Everything that turns in a 1500 rpm servo motor sits on this shaft, which delivers 9.6 N m and 19 N m at peak. Distances run back from the motor's flange face. A coupling hub (22 mm bore, 6 mm key) spans from 11 mm in front to 6 mm behind; a 25 mm lip seal runs at 7 to 14 mm; the locating ball bearing, 25 mm bore, lies at 15 to 27 mm. The rotor, 30 mm bore, covers 33 to 83 mm, and a brake hub (20 mm bore, 6 mm key) 98 to 114 mm. The rear bearing, 15 mm bore, is at 127 to 138 mm, and an encoder with an 8 mm bore follows from 143 to 160 mm. All but the coupling, seal and front bearing must go on from the rear. One per motor, 300 motors a year.

The order of fitting sets the shape: the shaft is thickest just in front of the rotor and steps down toward both ends. It is turned from C45, and its bearing and rotor seats are ground in one holding so that they run true together.

A 33 mm collar stops the rotor at 33 mm. The rotor seat is 30.04 mm, a press fit, so it needs no key. In front, a 30 mm step stops the bearing, whose 25.01 mm seat runs on under the seal.

Behind the rotor the shaft drops to 26 mm, then to 20 mm for the brake hub. That step locates the hub, and a circlip groove at 114 mm holds it. Seats of 15 and 8 mm follow for the bearing and encoder.

Both keyways are 14 mm long and 3.5 mm deep. At the coupling, taking only the 18.5 mm left under the keyway, 19 N m gives about 15 MPa. Centre holes in both ends serve turning and grinding.

CAD program (CadQuery, mm):

```python
"""Motor shaft. z = 0 is the motor's flange face and z points forward, to the coupling, so distances back from the face are negative."""

import math
import cadquery as cq

HUB_SLIP = 0.03
SNUG = 0.01
PRESS = 0.04
CENTRE_D, CENTRE_DEPTH = 4, 2 * math.sqrt(3)  # 60 degree centre hole
KEY_W = 6
KEY_DEPTH = 3.5
SHORT_KEY = 14
COUPLING_HUB = 17
FRONT_T = 11
SHELL_L = 115
SHELL_END = FRONT_T + SHELL_L
STACK_L = 50
STACK_FRONT = 33
FRONT_BEARING = (25, 47, 12)
FRONT_BEARING_AT = 15
REAR_BEARING = (15, 35, 11)
REAR_BEARING_AT = SHELL_END + 1
MOTOR_SHAFT_D, MOTOR_SHAFT_STEP, ROTOR_BORE, BRAKE_BORE, ENCODER_BORE = 22, 6, 30, 20, 8
BRAKE_HUB_AT = 98
BRAKE_HUB_L = 16
CLIP_GROOVE_D = 19
CLIP_GROOVE_W = 1.3
ENCODER_STEP = 141
ENCODER_SHAFT_END = 159


def section(*corners):
    """Half the section of a round piece, from corners (radius, z); a third number is a chamfer."""
    points = []
    for i, corner in enumerate(corners):
        r, z = corner[:2]
        if len(corner) == 2:
            points.append((r, z))
            continue
        for end in (corners[i - 1], corners[(i + 1) % len(corners)]):
            t = corner[2] / math.dist((r, z), end[:2])
            points.append((r + (end[0] - r) * t, z + (end[1] - z) * t))
    return cq.Workplane("XZ").polyline(points).close()


def keyway(d, z, length):
    """A closed DIN 6885 keyway on +x of a shaft."""
    return (
        cq.Workplane("YZ")
        .workplane(offset=d / 2 - KEY_DEPTH)
        .center(0, z)
        .slot2D(length, KEY_W, 90)
        .extrude(KEY_W)
    )


BORE_CLIP_AT = FRONT_BEARING_AT + FRONT_BEARING[2]
SHAFT_TIP, SHAFT_COLLAR_D = COUPLING_HUB - MOTOR_SHAFT_STEP, 33
SHAFT_KEY, BRAKE_KEY = COUPLING_HUB / 2 - MOTOR_SHAFT_STEP, -BRAKE_HUB_AT - BRAKE_HUB_L / 2
CLIP_Z = -BRAKE_HUB_AT - BRAKE_HUB_L
SHAFT_FRONT = [((MOTOR_SHAFT_D - HUB_SLIP) / 2, SHAFT_TIP, 0.8), ((MOTOR_SHAFT_D - HUB_SLIP) / 2, -MOTOR_SHAFT_STEP), ((FRONT_BEARING[0] + SNUG) / 2, -MOTOR_SHAFT_STEP, 0.5),
               ((FRONT_BEARING[0] + SNUG) / 2, -BORE_CLIP_AT), (FRONT_BEARING[0] / 2 + 2.5, -BORE_CLIP_AT, 0.3), (FRONT_BEARING[0] / 2 + 2.5, -BORE_CLIP_AT - 2),
               (SHAFT_COLLAR_D / 2, -BORE_CLIP_AT - 2, 0.3), (SHAFT_COLLAR_D / 2, -STACK_FRONT)]
SHAFT_REAR = [((ENCODER_BORE - SNUG) / 2, -ENCODER_SHAFT_END, 0.5), ((ENCODER_BORE - SNUG) / 2, -ENCODER_STEP), ((REAR_BEARING[0] + SNUG) / 2, -ENCODER_STEP, 0.8), ((REAR_BEARING[0] + SNUG) / 2, -REAR_BEARING_AT),
              ((BRAKE_BORE - HUB_SLIP) / 2, -REAR_BEARING_AT, 0.5), ((BRAKE_BORE - HUB_SLIP) / 2, -BRAKE_HUB_AT), (BRAKE_BORE / 2 + 3, -BRAKE_HUB_AT, 0.5), (BRAKE_BORE / 2 + 3, -STACK_FRONT - STACK_L - 2),
              ((ROTOR_BORE + PRESS) / 2, -STACK_FRONT - STACK_L - 2, 1), ((ROTOR_BORE + PRESS) / 2, -STACK_FRONT)]


def ring(bore, outside, low, high):
    return cq.Workplane("XY", origin=(0, 0, low)).circle(outside / 2).circle(bore / 2).extrude(high - low)


shaft = (
    section((0, SHAFT_TIP - CENTRE_DEPTH), (CENTRE_D / 2, SHAFT_TIP), *SHAFT_FRONT, *SHAFT_REAR[::-1], (CENTRE_D / 2, -ENCODER_SHAFT_END), (0, CENTRE_DEPTH - ENCODER_SHAFT_END))
    .revolve(360, (0, 0), (0, 1))
    .cut(ring(CLIP_GROOVE_D, BRAKE_BORE + 1, CLIP_Z - CLIP_GROOVE_W, CLIP_Z))
    .cut(keyway(MOTOR_SHAFT_D, SHAFT_KEY, SHORT_KEY))
    .cut(keyway(BRAKE_BORE, BRAKE_KEY, SHORT_KEY))
)

result = shaft
```
